A polyethylene fuel tank sits in the belly of a UAV, between hull and floor. Foam pads carry it above, below and at both ends. What is missing is something that keeps it from moving sideways and supports the floor's edges near the tank's middle.

Datum: centre line, belly level. The tank is 180 wide and 87 high, centred at z 52.5, with 16 mm edge radii. It slides in lengthwise after your part is in place, and it swells with fuel. The hull's inside is flat at z 2 for about 72 each side, then curves up to about 120 at z 37 and leans out to about 155 at z 150. The floor is 3 mm thick with its underside at z 104, and has slots for 12 mm wide tenons at x ±116.

The full tank weighs 3.5 kg. If the aircraft lands on its side at 10 g, your part sees 340 N. We build 100 aircraft a year, one cradle in each.

I make this a flat frame across the hull, laser-cut from 3 mm birch plywood and varnished against damp. It is bonded to the hull and locked to the floor by two tenons that end flush with the floor's top.

The opening is 188 × 90 mm, so the tank has 4 mm of play on each side and 1.5 mm above and below. That lets it slide in and swell without wedging. The corners repeat the tank's 16 mm radius, which keeps wood where the frame is narrowest.

Only thin strips, about 6 mm high, remain above and below the tank. They just join the two sides, since the foam pads carry the weight. The sides are wider and bear on the hull. A sideways 340 N on the opening's 58 mm straight edge, 3 mm thick, presses the wood with 2 MPa.

The model, in build123d:

```python
"""Tank cradle, laid flat: x across from the centre line, y up from belly level, thickness centred on z 0."""

import math
from build123d import *

BOND = 0.1
PLY = 3
WALL = 1.5
BODY = [(-734, 102, 4, 10, 100, 98, 3, 92), (-722, 107, 15, 30, 103, 98, 8, 79), (-690, 115, 31, 58, 106, 98, 24, 62),
        (-640, 126, 47, 90, 112, 101, 48, 43), (-520, 158, 64, 132, 130, 113, 87, 17), (-430, 177, 72, 148, 145, 125, 102, 8),
        (-300, 193, 77, 157, 159, 141, 110, 2), (-130, 207, 81, 161, 174, 163, 113, 0.2), (0, 213, 82, 160, 181, 172, 111, 0.2),
        (270, 220, 80, 145, 175, 165, 101, 0.2), (450, 222, 76, 130, 169, 159, 88, 14), (640, 221, 64, 114, 163, 153, 72, 48),
        (760, 218, 56, 101, 160, 152, 60, 76), (880, 212, 48, 82, 159, 152, 47, 106)]
FRONT_FRAME_Y = -117
CRADLE_Y = 38
STOP_Y = 203.5
CENTRE_FLOOR_Z = 105.5
TENON = 24
TENON_X = {"nose": 60, "payload": 55, "centre": 45, "rear": 40, "cradle": 116}
TANK_PLAY = (4, 1.5)
TANK = dict(size=(180, 303, 87), y=(FRONT_FRAME_Y + STOP_Y) / 2, z=52.5, r=16, wall=3, filler=(0, -75, 22))


def between(rows, at):
    """The row at this station, on smooth curves through the rows that never overshoot them."""
    k = max(0, min(sum(r[0] <= at for r in rows) - 1, len(rows) - 2))
    step = rows[k + 1][0] - rows[k][0]
    t = min(max((at - rows[k][0]) / step, 0), 1)
    past = at - rows[k][0] - t * step

    def slope(j, i):
        near = [(rows[m + 1][i] - rows[m][i]) / (rows[m + 1][0] - rows[m][0]) for m in (j - 1, j) if 0 <= m < len(rows) - 1]
        return 2 * near[0] * near[-1] / (near[0] + near[-1]) if near[0] * near[-1] > 0 else 0

    return [(1 + 2 * t) * (1 - t) ** 2 * rows[k][i] + t * (1 - t) ** 2 * step * slope(k, i) + t * t * (3 - 2 * t) * rows[k + 1][i]
            + t * t * (t - 1) * step * slope(k + 1, i) + past * slope(k + (past > 0), i) for i in range(1, len(rows[0]))]


def flank(rows, y, inset, upper):
    """Half a faceted section: the control points of flat, crease, facet and shoulder, and last the chine."""
    def corners(at):
        top, crease, half, shoulder, chine, belly, bottom = between(rows, at)
        knee = shoulder if upper else chine - 0.12 * (chine - bottom)
        level, flat = (top, crease) if upper else (bottom, belly)
        return [Vector(0, level), Vector(flat, level), Vector(half - 0.07 * abs(knee - chine), knee), Vector(half, chine)]

    c, ahead, behind = corners(y), corners(y - 1), corners(y + 1)
    ways = [(b - a).normalized() for a, b in zip(c, c[1:])]
    inward = [Vector(w.Y, -w.X) * (1 if upper else -1) for w in ways]
    shift = [n * inset * math.hypot(1, n.dot(behind[k] + behind[k + 1] - ahead[k] - ahead[k + 1]) / 4) for k, n in enumerate(inward)]
    meet = lambda k: c[k] + shift[k - 1] + ways[k - 1] * ((shift[k] - shift[k - 1]).dot(inward[k]) / ways[k - 1].dot(inward[k]))
    run = (c[2] - c[1]).length
    first, second = (0.05 * run, 0.2 * run) if upper else (min(0.24 * run, 0.45 * c[1].X), 0.1 * run)
    rim = c[3] + shift[2] - ways[2] * (shift[2].Y / ways[2].Y)
    return [c[0] + shift[0], c[1] - ways[0] * first + shift[0], meet(1), c[1] + ways[1] * first + shift[1], c[2] - ways[1] * second + shift[1], meet(2), rim - (c[3] - c[2]) * 0.2, rim]


def arch(rows, y, inset, upper, to_chine=False):
    """The upper or lower half of a section, from shoulder to shoulder or on to the chines."""
    r, l = ([Vector(side * p.X, y, p.Y) for p in flank(rows, y, inset, upper)] for side in (1, -1))
    edges = [Edge.make_bezier(l[6], l[5], l[4]), Edge.make_line(l[4], l[3]), Edge.make_bezier(l[3], l[2], l[1]), Edge.make_line(l[1], r[1]),
             Edge.make_bezier(r[1], r[2], r[3]), Edge.make_line(r[3], r[4]), Edge.make_bezier(r[4], r[5], r[6])]
    return [Edge.make_line(l[7], l[6]), *edges, Edge.make_line(r[6], r[7])] if to_chine else edges


def section(rows, y, inset=0):
    """A whole section, this far under the skin."""
    upper, lower = arch(rows, y, inset, True), arch(rows, y, inset, False)
    return Face(Wire([*upper, Edge.make_line(upper[-1] @ 1, lower[-1] @ 1), *lower, Edge.make_line(lower[0] @ 0, upper[0] @ 0)]))


ACROSS = Plane.XZ.location  # a flat piece stood up as a frame


def frame_outline(y, thickness=PLY):
    """The inside of the body at a frame, laid flat."""
    slope = max(abs(b - a) / 2 for a, b in zip(between(BODY, y - 1), between(BODY, y + 1)))
    inset = WALL + BOND + 0.9 * slope * thickness / 2
    return ACROSS.inverse() * Pos(0, -y, 0) * section(BODY, y, inset)


def flat(outline, thickness, tenons=(), slots=(), windows=(), bores=()):
    """A piece cut from sheet, about its middle plane. tenons, slots, windows: (x, y, width, height); bores: (x, y, diameter)."""
    with BuildPart() as piece:
        with BuildSketch():
            add(outline if outline.faces()[0].normal_at().Z > 0 else -outline.faces()[0])
            for x, y, width, height in tenons:
                with Locations((x, y)):
                    Rectangle(width, height)
            for x, y, width, height in slots:
                with Locations((x, y)):
                    Rectangle(width + 2 * BOND, height + 2 * BOND, mode=Mode.SUBTRACT)
            for x, y, width, height in windows:
                with Locations((x, y)):
                    RectangleRounded(width, height, min(12, width / 3, height / 3), mode=Mode.SUBTRACT)
            for x, y, d in bores:
                with Locations((x, y)):
                    Circle(d / 2, mode=Mode.SUBTRACT)
        extrude(amount=thickness / 2, both=True)
    return piece.part


def low_frame(y, floor=CENTRE_FLOOR_Z, tenon_x=TENON_X["cradle"], thickness=PLY):
    """The part of a frame under a floor, with its tenons."""
    with BuildSketch() as sketch:
        add(frame_outline(y, thickness))
        Rectangle(400, floor - PLY / 2, align=(Align.CENTER, Align.MIN), mode=Mode.INTERSECT)
        with Locations([(side * tenon_x, floor - 1) for side in (1, -1)]):
            Rectangle(TENON / 2, PLY + 2)
    return sketch.face()


with BuildPart() as cradle:
    add(flat(low_frame(CRADLE_Y), PLY))
    with BuildSketch():
        with Locations((0, TANK["z"])):
            RectangleRounded(TANK["size"][0] + 2 * TANK_PLAY[0], TANK["size"][2] + 2 * TANK_PLAY[1], TANK["r"])
    extrude(amount=PLY, both=True, mode=Mode.SUBTRACT)

result = cradle.part
```
